A glass burette on a bench gets knocked. Something must hold the splinters together and also give the plastic socket a soft surface to grip. Heights are from the bench.

- The glass: a straight barrel, 15 mm outside, from 251 to 603.
- Its scale, from 294 to 548, must stay readable.
- A vent hole, 2 mm across at 598, must stay open, also when wet.
- The socket: six ribs, 15.5 mm across their tips, from 283 down to 269. Its wall is slit from 285 to 265 and can spring only there. Below 269 the ribs close in to 14.9 mm, on the bare glass.
- It must not slide when the glass is pulled out by hand.
- Wiped with ethanol; splashes of dilute acid and alkali; 5 to 40 °C.
- 5,000 a year.

A tough, clear, stretchy sleeve answers both needs, so I take extruded TPU, cut to length. Free, it is 14.7 mm inside and 15.7 mm outside, a 0.5 mm wall. Air widens it to slide over the glass, and it closes with 2% of stretch, which holds it without glue. On the glass it measures 16 mm, 0.5 mm more than the ribs' opening, so the slit socket springs onto it.

The ends matter most. The lower one is at 271 mm, within the slit's length: further down the socket can't spring, and the ribs would jam. That leaves 12 mm under the full height of the ribs. The upper end is at 591 mm, 6 mm below the vent's edge, so the hole stays clear. The price is that the glass above 591 mm is bare.

The part in OpenSCAD (millimetres):

```openscad
// Sheath. A soft sleeve, which holds splinters and gives the socket's ribs their grip.

$fn = 96;

GLASS_D = 15;
SHEATH_D = 16;
SHEATH_STRETCH = 0.3;
SHEATH_TOP = 591;
SHEATH_Z = 271;  // the sheath ends within the slit, so that the socket presses it only where it springs

// at its free section: the glass stretches it to SHEATH_D
module sheath() {
    translate([0, 0, SHEATH_Z])
        linear_extrude(SHEATH_TOP - SHEATH_Z)
            difference() {
                circle(d = SHEATH_D - SHEATH_STRETCH);
                circle(d = GLASS_D - SHEATH_STRETCH);
            }
}

sheath();
```
